Each end of a gantry carriage carries the last fold of a pleated dust cover, and the frame between them has to come off with the cover for service; 400 are needed a year. Heights are from the stone: the carriage's end is 310 mm wide, with its underside at 110 and, along the top edge, a seat at 127.5 that runs 15 mm back and has M4 threads 8 mm behind the end face at 0, ±65 and ±130 from the middle. The cover starts 14 mm above the stone and is bonded on along an inner crease 282 mm wide and 112 high, its folds standing out to 312 mm wide and 127 high; stop blocks up to 104 high and a bed 216 mm wide pass through the frame, and the cover weighs 0.3 kg and is stopped at up to 5 g.

The frame is an arch with a lip, made from one piece of 2 mm steel sheet: cut by laser, bent once and powder-coated. Steel suits the two legs, which are only 14 mm wide and hang free for 97 mm; aluminium of the same thickness would be a third as stiff.

The opening is 280 mm wide and reaches 111 mm above the stone. That puts the cover's crease just outside its edge, on metal that can be glued, and lets the stop blocks pass with 7 mm to spare. At 308 mm the frame stays within the carriage's width.

The lip lies in the seat on top, so five M4 screws, or four where the cable chain's bracket is in the way, are reached from above with the cover still stretched. It is 14 mm long in a 15 mm seat and lies 0.5 mm below the carriage's top.

The upright stands 2 mm off the end face. That is the bend's inside radius, so the bend clears the carriage's edge.

The part in FreeCAD (millimetres):

```python
"""Y carriage frame. The carriage's end face is x = 0, and z = 0 is the cover's lower edge, 14 mm above the stone."""

import math
import FreeCAD as App
import Part
from FreeCAD import Vector

UP = Vector(0, 0, 1)
CLEAR = {3: 3.4, 4: 4.5, 5: 5.5, 6: 6.6, 8: 9}  # ISO 273 medium


def row(pitch, count, middle=0):
    return [middle + pitch * (k - (count - 1) / 2) for k in range(count)]


Y_GUIDE_TOTAL = 30  # profile rail 20
FRAME_T = 2
FRAME_BAND = 17
FRAME_LIP = 14
FRAME_LIP_SCREW = 8
Y_WIDE = 316
BED_SEAT = 80
Y_DECK = BED_SEAT + Y_GUIDE_TOTAL
Y_CARRIAGE_T = 20
SKIRT_T = 3
SKIRT_GAP = 14
Y_CARRIAGE_W = Y_WIDE - 2 * SKIRT_T
Y_BELLOWS_W = 312
Y_BELLOWS_TOP = 127
Y_LIP_SCREWS = row(65, 5)
Y_LIP_SUNK = 2.5
Y_LIP = Y_DECK + Y_CARRIAGE_T - Y_LIP_SUNK - SKIRT_GAP
Y_FRAME_OPENING = (Y_BELLOWS_TOP - SKIRT_GAP + 1 - FRAME_BAND, Y_BELLOWS_W + 2 - 2 * FRAME_BAND)


def cleared(shape, points, m, depth):
    """Clearance holes, down from the points."""
    return shape.cut([Part.makeCylinder(CLEAR[m] / 2, depth, p, -UP) for p in points])


def folded(lip, thickness, y):
    """The section of a bent sheet; the inside radius is one thickness."""
    inner, outer = thickness, 2 * thickness
    bend = lip - thickness  # height of the bend's centre, at x = 0
    c = math.cos(math.pi / 4)

    def at(x, z):
        return Vector(x, y, z)

    return Part.Face(Part.Wire([
        Part.LineSegment(at(outer, 0), at(outer, bend)).toShape(),
        Part.Arc(at(outer, bend), at(outer * c, bend + outer * c), at(0, bend + outer)).toShape(),
        Part.LineSegment(at(0, bend + outer), at(-FRAME_LIP, bend + outer)).toShape(),
        Part.LineSegment(at(-FRAME_LIP, bend + outer), at(-FRAME_LIP, lip)).toShape(),
        Part.LineSegment(at(-FRAME_LIP, lip), at(0, lip)).toShape(),
        Part.Arc(at(0, lip), at(inner * c, bend + inner * c), at(inner, bend)).toShape(),
        Part.LineSegment(at(inner, bend), at(inner, 0)).toShape(),
        Part.LineSegment(at(inner, 0), at(outer, 0)).toShape(),
    ]))


wide = Y_CARRIAGE_W - 2
opening = Y_FRAME_OPENING
lip = Y_LIP
screws = Y_LIP_SCREWS

frame = folded(lip, FRAME_T, -wide / 2).extrude(Vector(0, wide, 0))
frame = frame.cut(Part.makeBox(3 * FRAME_T, opening[1], opening[0], Vector(0, -opening[1] / 2, 0)))
frame = cleared(frame, [Vector(-FRAME_LIP_SCREW, y, lip + FRAME_T) for y in screws], 4, FRAME_T)

result = frame
Part.show(result)
```
